Body of an aircraft servo; 4,000 a year. Origin: output axis at the mounting face; x along, y up, depth rearward.

- Front plate, depth 3: M3 at (69.35,−13.7), (54.75,27.8), (−24.65,13.7), (−10.05,−27.8); 2 mm dowels (−6.3,−28.4), (50.2,28).
- Bearing 21×5, depth 31–36, 560 N radial.
- Pivot Ø4 at (−8.4,22.75), depth 15.3–20; lever eye Ø7.4 in front.
- Rotating wheel Ø42 on the axis, depth 8–12.
- Board, rear face 30.6: M3 at (−0.3,20.5), (−7.5,−18), (22,−19.75), (65.5,9). D-sub at x 47.5, flange face 36.8, posts y ±16.66. Lamp (62.5,0.8). Motor plug (26,−0.5), 4.5 × 17.9.
- Solenoid: x 33.7–54.7, y −26 to 6, depth 3–24.
- Gear Ø33.5, depth 37.4–42.6, its Ø13.8 hub forward to 36.4, on a shaft through the bearing.
- Motor plate Ø46.56, front face 43.2: M2.5 at radius 20.6, 75°/150°/230°; dowel 280°.
- Motor cap, depth 48: M3 at (−9.6,−26.9), (30.9,−26.9), (13.6,22.3), (−23.8,13.5); dowel (−0.8,27).

Outline: x −28.2 to 72.9, y ±31.75; mounting bolts at (66.8,±25.25), (−22.1,±25.25). Dew, 70 °C.

The body needs bosses, seats and openings from two sides, at 4,000 a year. I die-cast it in A380 and machine only what must fit.

The die parts at the rim. Inside, a floor from depth 33.2 to 35.5 divides the body: the core forms the board room, the cavity the gear room. Outside draft is 1.2°, inside 1.5°, with 1.6 mm nominal walls at the rim. The outside steps in at depths 11.3, 35.5 and 38, then rises as a motor boss to 48. Scooped corners leave room for the mounting bolts.

The bearing bore is 21.025 mm, for bonding, since a press would squeeze a thin ring. A 0.8 mm lip behind it stops the bearing and leaves an 18 mm opening for the shaft. The motor plate drops into a 46.6 mm bore and rests on a ledge, so its place doesn't depend on screws.

An 8 × 21 mm window, before draft, lets the motor plug through the floor. Dowel holes are blind and drilled deeper than the dowels go.

CAD program (build123d, mm):

```python
"""Housing."""

import functools
import math
from build123d import *

def polar(radius, angle, centre=(0, 0)):
    return (centre[0] + radius * math.cos(math.radians(angle)), centre[1] + radius * math.sin(math.radians(angle)))


BOND = 0.025
EDGE = 0.3
DOWEL_D, DOWEL_L = 2.0, 6.0
PLATE_L = 101.1
PLATE_T = 3.0
AXIS_FROM_END = 28.2
PLATE_MID = PLATE_L / 2 - AXIS_FROM_END
CORNERS = ((-1, -1), (1, -1), (1, 1), (-1, 1))
CASE_SCREWS = [(PLATE_MID + s * x, s * y) for s in (1, -1) for x, y in ((47.0, -13.7), (32.4, 27.8))]
PIVOT_AT = (-8.4, 22.75)
CASE_DOWELS = [(-6.3, -28.4), (50.2, 28.0)]
CASE_DOWEL_PROUD = 1.6
RIM_Z, COLLAR_Z, STEP_Z, BACK_Z, SEAT_Z = PLATE_T, 11.3, 35.5, 38.0, 48.0
DRAFT_OUT, DRAFT_IN, DRAFT_SHORT, WALL, FLOOR_T, BACK_T, ROUND, ROOT = 1.2, 1.5, 3.0, 1.6, 2.3, 2.0, 1.2, 0.9
SIDE, NEAR, FAR, SCOOP_NEAR, SCOOP_FAR, SCOOP_SIDE = 31.0, -27.9, 72.6, -13.7, 57.7, 17.2
STEP_X, BOSS_X, DRUM_R, EAR_R, CORNER_R = 14.0, 35.0, 26.5, 4.1, 2.4
CAP_SCREWS = [(SCOOP_NEAR + EAR_R, EAR_R - SIDE), (BOSS_X - EAR_R, EAR_R - SIDE), (13.6, 22.3), (NEAR + EAR_R, 13.5)]
CAP_DOWEL, CAP_DOWEL_PROUD = (-0.8, 27.0), 1.5  # the dowel in the small ear
DRUM, EARS = (0, 0, DRUM_R), [(*at, EAR_R) for at in CAP_SCREWS]
SCOOP_LOW, SCOOP_HIGH = [(SCOOP_FAR + 7.5, s * (SCOOP_SIDE + 7.5), -7.5) for s in (-1, 1)]
NICHE_LOW, NICHE_HIGH = (68.9, -13.0, -3.3), (52.6, 27.9, -3.3)
SCOOP_TOP = (SCOOP_NEAR - 4, math.sqrt((DRUM_R + 4) ** 2 - (SCOOP_NEAR - 4) ** 2), -4)
FAR_LOW = [(SCOOP_FAR - CORNER_R, CORNER_R - SIDE, CORNER_R), SCOOP_LOW]
FAR_HIGH = [(FAR - CORNER_R, SCOOP_SIDE - CORNER_R, CORNER_R), SCOOP_HIGH]
FAR_END = [*FAR_LOW, (63.1, -14.9, CORNER_R), NICHE_LOW, (FAR - CORNER_R, -7.3, CORNER_R), *FAR_HIGH, (55.2, 21.9, CORNER_R), NICHE_HIGH, (46.8, SIDE - CORNER_R, CORNER_R)]
NEAR_TOP = [(SCOOP_NEAR + CORNER_R, SIDE - CORNER_R, CORNER_R), SCOOP_TOP, DRUM]
NEAR_END = [(NEAR + CORNER_R, -13.6, CORNER_R), (SCOOP_NEAR - 6.5, -22.5, -6.5)]
COLLAR_LINE = [EARS[0], *FAR_LOW, (FAR - 3.2, 3.2 - SCOOP_SIDE, 3.2), *FAR_HIGH, (SCOOP_FAR - 3.2, SIDE - 3.2, 3.2), *NEAR_TOP, -3, (NEAR + 4.4, 14.1, 4.4), *NEAR_END]
BODY_LINE = [EARS[0], *FAR_END, *NEAR_TOP, -3, EARS[3], *NEAR_END]
BACK_LINE = [(STEP_X + CORNER_R, CORNER_R - SIDE, CORNER_R), *FAR_END, (STEP_X + CORNER_R, SIDE - CORNER_R, CORNER_R)]
BOSS_LINE = [EARS[0], EARS[1], (BOSS_X - 3.4, 9.0, 3.4), (22.4, 17.6, 3.4), -2, EARS[2], -2, DRUM, -2, (*CAP_DOWEL, 3.0), -2, DRUM, -3, EARS[3], -2, DRUM, -5]
NOOK_R, IN_SIDE, IN_DRUM = 1.9, SIDE - WALL, (0, 0, DRUM_R - WALL)
NOOK_Y, NOOK_X = IN_SIDE - NOOK_R, FAR - WALL - NOOK_R
IN_LOW, IN_HIGH, IN_NICHE_LOW, IN_NICHE_HIGH, IN_TOP = [(x, y, r - WALL) for x, y, r in (SCOOP_LOW, SCOOP_HIGH, NICHE_LOW, NICHE_HIGH, SCOOP_TOP)]
IN_FAR = [(SCOOP_FAR - WALL - NOOK_R, -NOOK_Y, NOOK_R), IN_LOW, (61.9, -13.9, NOOK_R), IN_NICHE_LOW, (NOOK_X, -6.1, NOOK_R), (NOOK_X, SCOOP_SIDE - WALL - NOOK_R, NOOK_R),
          IN_HIGH, (54.2, 20.9, NOOK_R), IN_NICHE_HIGH, (45.7, NOOK_Y, NOOK_R)]
IN_NEAR = [IN_DRUM, (-24.7, 13.7, -3.2), (NEAR + WALL + NOOK_R, 8.4, NOOK_R), (NEAR + WALL + NOOK_R, -12.5, NOOK_R), (-21.4, -16.4, -2), IN_DRUM, (-9.6, -27.2, -3.8), (-6.3, -27.6, -2.2),
           (-2.1, -NOOK_Y, NOOK_R)]
MOUTH_LINE = [*IN_FAR, (SCOOP_NEAR + WALL + NOOK_R, NOOK_Y, NOOK_R), IN_TOP, *IN_NEAR]
ROOM_LINE = [*IN_FAR, (-6.6, NOOK_Y, NOOK_R), (*PIVOT_AT, -3.1), NOOK_R, *IN_NEAR]
WELL_LINE = [(BOSS_X + 0.8, -NOOK_Y, NOOK_R), *IN_FAR, (BOSS_X + 0.8, NOOK_Y, NOOK_R)]
FLOOR_Z, WELL_Z, LEDGE_Z = STEP_Z - FLOOR_T, BACK_Z - BACK_T, 43.2
GEAR_DRUM = (0, 0, 23.0)
MOTOR_PLATE_D = 46.6
MOTOR_PLATE_CIRCLE = 41.2
MOTOR_PLATE_SCREWS = [polar(MOTOR_PLATE_CIRCLE / 2, a) for a in (75, 150, 230)]
MOTOR_DOWEL, MOTOR_DOWEL_PROUD, LUG_R = polar(MOTOR_PLATE_CIRCLE / 2, 280), 2.2, 2.3  # its lug carries the motor's side of the plate, and the pilot runs on to it
GEAR_BAY = [(MOTOR_DOWEL[0] + LUG_R + 2.2, -26.1, 2.2), (25.0, -26.1, 2.2), (*CAP_SCREWS[1], -3.2), (30.0, -21.0, 2.2), (30.0, 8.6, 2.2), (22.6, 16.0, 2.2), (18.4, 20.6, -3.6), GEAR_DRUM]
LEDGE_LINE = [*GEAR_BAY, (MOTOR_DOWEL[0] + LUG_R - 1.5, -24.2, -1.5)]
GEAR_LINE = [*GEAR_BAY, *(item for at in MOTOR_PLATE_SCREWS for item in (1.5, (*at, -LUG_R), 1.5, GEAR_DRUM)), 1.5, (*MOTOR_DOWEL, -LUG_R)]
WINDOW_AT, WINDOW_W, WINDOW_L = (26.0, -0.5), 8.0, 21.0
TAIL_SEAT_Z, TAIL_BOSS_D, TAIL_LIP_D, TAIL_LIP_T = 31.0, 25.5, 18.0, 0.8
LAMP_AT, LAMP_D = (62.5, 0.8), 2.0
CASE_TAP, CAP_TAP, BOARD_TAP, MOTOR_PLATE_TAP, PIVOT_DEPTH = 5.8, 5.8, 5.2, 4.3, 5.5
BOARD_Z = 29.0
BOARD_T = 1.6
BOARD_BOSS_D = 6.0
BOARD_BACK = BOARD_Z + BOARD_T
BOARD_SCREWS = [(-0.3, 20.5), (-7.5, -18.0), (22.0, -19.75), (65.5, 9.0)]
DSUB_X = 47.5
DSUB_POSTS = 33.32
DSUB_Z = 36.8
DSUB_FLANGE = (12.5, 39.1, 0.9)
DSUB_SHELL = (9.2, 26.1, 5.9)
JACK_POSTS = [(DSUB_X, s * DSUB_POSTS / 2) for s in (-1, 1)]
JACK_CLEAR = 3.1
TAIL_BEARING = (12, 21, 5, 14.9)
TAIL_END = TAIL_SEAT_Z + TAIL_BEARING[2]
WHEEL_Z = 8.1
WHEEL_W = 3.5
WHEEL_END = WHEEL_Z + WHEEL_W
LEVER_Z, LEVER_T, LEVER_EYE_R = WHEEL_END + 0.4, 3.0, 3.7
LEVER_BACK = LEVER_Z + LEVER_T
PIVOT_BOSS_Z, PIVOT_POCKET_D = LEVER_BACK + 0.3, 2 * LEVER_EYE_R + 0.6
PIVOT_D = 4.0


def circles(chain):
    """The chain with each blend worked out as a circle that touches its two neighbours."""
    out = []
    for k, item in enumerate(chain):
        if not isinstance(item, tuple):
            (x0, y0, r0), (x1, y1, r1) = chain[k - 1], chain[(k + 1) % len(chain)]
            a, b, span = abs(r0 - item), abs(r1 - item), math.hypot(x1 - x0, y1 - y0)
            turn = math.atan2(y1 - y0, x1 - x0) - math.acos((a * a + span * span - b * b) / (2 * a * span))
            item = (*polar(a, math.degrees(turn), (x0, y0)), item)
        out.append(item)
    return out


def belt(chain, grow=0.0):
    """Arcs (x, y, r, angle in, angle out) of a belt that runs anticlockwise round the chain, grow further out."""
    wheels, normals = circles(chain), []
    for (x0, y0, r0), (x1, y1, r1) in zip(wheels, wheels[1:] + wheels[:1]):
        lean = (r0 - r1) / math.hypot(x1 - x0, y1 - y0)
        normals.append(math.degrees(math.atan2(y1 - y0, x1 - x0) - math.acos(round(lean) if abs(abs(lean) - 1) < 1e-9 else lean)))
    return [(x, y, r + grow, a, a + (b - a) % (360 if r > 0 else -360)) for (x, y, r), a, b in zip(wheels, normals[-1:] + normals, normals)]


def outline(chain, z=0.0, grow=0.0):
    """The face inside that belt, at depth z."""
    arcs = [[Vector(*polar(r, t, (x, y)), z) for t in (a, (a + b) / 2, b)] for x, y, r, a, b in belt(chain, grow)]
    edges = []
    for arc, after in zip(arcs, arcs[1:] + arcs[:1]):
        edges.append(Edge.make_three_point_arc(*arc))
        if (after[0] - arc[2]).length > 1e-6:
            edges.append(Edge.make_line(arc[2], after[0]))
    return Face(Wire(edges))


def oblong(at, width, length, r):
    return [(at[0] + i * (width / 2 - r), at[1] + j * (length / 2 - r), r) for i, j in CORNERS]


def dee(width, length, r, x=0.0):
    """The D of a D-sub shell: its ends lean 10 degrees, and its long side is toward -x."""
    lean = (width - 2 * r) * math.tan(math.radians(10))
    return [(x + i * (width / 2 - r), j * (length / 2 - r - lean * (i > 0)), r) for i, j in CORNERS]


def slope(depth, draft):
    return depth * math.tan(math.radians(draft))


def drafted(chain, z0, z1, draft, edge=0.0, grow=0.0):
    """A block on that outline, which narrows from z0 to z1 and has its far edge rounded."""
    with BuildPart() as block:
        extrude(outline(chain, z0, grow), amount=abs(z1 - z0), dir=(0, 0, math.copysign(1, z1 - z0)), taper=draft)
        if edge:
            fillet(block.faces().sort_by(Axis.Z)[-1 if z1 > z0 else 0].edges(), edge)
    return block.part


def stud(at, d, floor, top, draft=DRAFT_SHORT, root=0.0, edge=0.0):
    """A drafted round boss or core pin, d across at its top, with a radius at its root or its top edge."""
    foot, sunk = d / 2 + slope(abs(top - floor), draft), floor - math.copysign(0.5, top - floor)
    with BuildPart() as boss:
        with BuildSketch(Plane.XZ) as half:
            skirt = [(foot + root + 0.1, sunk), (foot + root + 0.1, floor)] if root else [(foot + slope(0.5, draft), sunk)]
            Polygon((0, sunk), *skirt, *[(foot, floor)] * bool(root), (d / 2, top), (0, top), align=None)
            for corner, radius in (((foot, floor), root), ((d / 2, top), edge)):
                if radius:
                    fillet(half.vertices().sort_by_distance((*corner, 0))[0], radius)
        revolve(axis=Axis.Z)
    return Pos(*at) * boss.part


def hollow_edges(part):
    """The sharp inside corners of a casting."""
    sides = {}
    for face in part.faces():
        for edge in face.edges():
            sides.setdefault(edge, []).append(face.normal_at(edge @ 0.5))
    return [edge for edge, (one, *other) in sides.items() if other and one.get_angle(other[0]) > 15 and part.is_inside(edge @ 0.5 + (one - other[0]).normalized() * 0.02)]


def sink_depth(mouth, d, cone=90):
    return (mouth - d) / 2 / math.tan(math.radians(cone / 2))


def holes(points, d, z0, z1, mouth=0.0, far_mouth=0.0, point=0.0, cone=90):
    """Drills from z0 to z1 at each point: countersunk to the diameter mouth at z0 and far_mouth at z1, or ending in a point of that depth."""
    way, r = math.copysign(1, z1 - z0), d / 2
    start = [(mouth / 2, z0), (r, z0 + way * sink_depth(mouth, d, cone))] if mouth else [(r, z0)]
    end = [(r, z1 - way * sink_depth(far_mouth, d)), (far_mouth / 2, z1)] if far_mouth else [(r, z1)]
    cutter = Solid.revolve(Face(Wire.make_polygon([(x, 0, z) for x, z in [(0, z0), *start, *end, (0, z1 + way * point)]])), 360, Axis.Z)
    with Locations(*points):
        add(cutter, mode=Mode.SUBTRACT)


@functools.cache
def housing_skin():
    """The outside of the casting: collar with the short screw bosses, body, connector step and motor boss."""
    steps = [(COLLAR_LINE, COLLAR_Z, ROUND), (BODY_LINE, STEP_Z, ROUND), (BACK_LINE, BACK_Z, ROUND), (BOSS_LINE, SEAT_Z, 0)]
    blocks = [drafted(line, RIM_Z, end, DRAFT_OUT, edge) for line, end, edge in steps]
    with BuildPart() as skin:
        for block in blocks:
            add(block)
        fillet(hollow_edges(skin.part), ROOT)
    return skin.part


@functools.cache
def board_room(stock=0.0):
    """What the die's core forms from the rim side: the room, less its bosses, with the bearing seat and the connector's recess."""
    start, grow = RIM_Z - stock, slope(stock, DRAFT_IN)
    rooms = [drafted(line, start, end, DRAFT_IN, ROOT, grow) for line, end in ((ROOM_LINE, FLOOR_Z), (WELL_LINE, WELL_Z), (MOUTH_LINE, PIVOT_BOSS_Z))]
    recess = drafted(oblong((DSUB_X, 0), DSUB_FLANGE[0] + 1.6, DSUB_FLANGE[1] + 1.6, 2), WELL_Z - 0.5, DSUB_Z, 2 * DRAFT_SHORT)
    bosses = [stud(at, BOARD_BOSS_D, WELL_Z if at[0] > BOSS_X else FLOOR_Z, BOARD_BACK - stock, root=ROOT) for at in BOARD_SCREWS]
    bosses.append(stud((0, 0), TAIL_BOSS_D, FLOOR_Z, TAIL_SEAT_Z, root=ROOT))
    seat = stud((0, 0), TAIL_BEARING[1] - 2.8 * stock, TAIL_SEAT_Z, TAIL_END - stock, DRAFT_SHORT if stock else 0)
    with BuildPart() as room:
        for block in (*rooms, recess):
            add(block)
        add(bosses, mode=Mode.SUBTRACT)
        add(seat)
    return room.part


@functools.cache
def gear_room(stock=0.0):
    """What the die's cavity forms from behind: the gear room with the motor plate's bosses, and the openings through floor and back."""
    start, grow = SEAT_Z + stock, slope(stock, DRAFT_IN)
    rooms = [drafted(GEAR_LINE, start, STEP_Z, DRAFT_IN, ROOT, grow), drafted(LEDGE_LINE, start, LEDGE_Z + stock, DRAFT_IN, 0, grow)]
    lip = stud((0, 0), TAIL_BOSS_D, STEP_Z, TAIL_END + TAIL_LIP_T, root=ROOT)
    openings = [stud((0, 0), TAIL_LIP_D, TAIL_END + TAIL_LIP_T, TAIL_END - stock),
                drafted(oblong(WINDOW_AT, WINDOW_W, WINDOW_L, 2), STEP_Z + 0.5, FLOOR_Z, DRAFT_SHORT),
                drafted(dee(*DSUB_SHELL[:2], 2.8, DSUB_X), BACK_Z + 0.5, DSUB_Z, DRAFT_SHORT, grow=0.5)]
    with BuildPart() as room:
        for block in rooms:
            add(block)
        add(lip, mode=Mode.SUBTRACT)
        add(openings)
    return room.part


def tap_holes(points, d, pitch, z, depth):
    """Blind tapped holes, drilled 1.6 pitches deeper than the thread; depth is signed."""
    way = math.copysign(1, depth)
    holes(points, d, z, z + depth, mouth=d + 0.2)
    holes(points, d - pitch, z, z + depth + way * 1.6 * pitch, point=0.18 * (d - pitch))


def dowel_holes(points, z, depth):
    """Blind reamed holes, drilled a little deeper than the dowel goes; depth is signed."""
    holes(points, DOWEL_D, z, z + depth + math.copysign(0.8, depth), mouth=DOWEL_D + EDGE, point=0.3)


skin, front, back = housing_skin(), board_room(), gear_room()
with BuildPart() as housing:
    add(skin)
    add(front, mode=Mode.SUBTRACT)
    add(back, mode=Mode.SUBTRACT)
    holes([(0, 0)], TAIL_BEARING[1] + BOND, TAIL_SEAT_Z, TAIL_END, mouth=TAIL_BEARING[1] + 2 * EDGE)
    holes([(0, 0)], MOTOR_PLATE_D, SEAT_Z, LEDGE_Z)
    tap_holes(CASE_SCREWS, 3, 0.5, RIM_Z, CASE_TAP)
    tap_holes(CAP_SCREWS, 3, 0.5, SEAT_Z, -CAP_TAP)
    tap_holes(MOTOR_PLATE_SCREWS, 2.5, 0.45, LEDGE_Z, -MOTOR_PLATE_TAP)
    tap_holes([at for at in BOARD_SCREWS if at[0] > BOSS_X], 3, 0.5, BOARD_BACK, BOARD_TAP)
    holes([at for at in BOARD_SCREWS if at[0] < BOSS_X], 3, BOARD_BACK, STEP_Z, mouth=3.2)
    holes([PIVOT_AT], PIVOT_POCKET_D, RIM_Z, PIVOT_BOSS_Z)
    holes([PIVOT_AT], PIVOT_D, PIVOT_BOSS_Z, PIVOT_BOSS_Z + PIVOT_DEPTH + 0.6, mouth=PIVOT_D + 2 * EDGE, point=0.7)
    dowel_holes(CASE_DOWELS, RIM_Z, DOWEL_L - CASE_DOWEL_PROUD)
    dowel_holes([MOTOR_DOWEL], LEDGE_Z, MOTOR_DOWEL_PROUD - DOWEL_L)
    dowel_holes([CAP_DOWEL], SEAT_Z, CAP_DOWEL_PROUD - DOWEL_L)
    holes(JACK_POSTS, JACK_CLEAR, BACK_Z, DSUB_Z)
    holes([LAMP_AT], LAMP_D, BACK_Z, WELL_Z)

result = housing.part
```
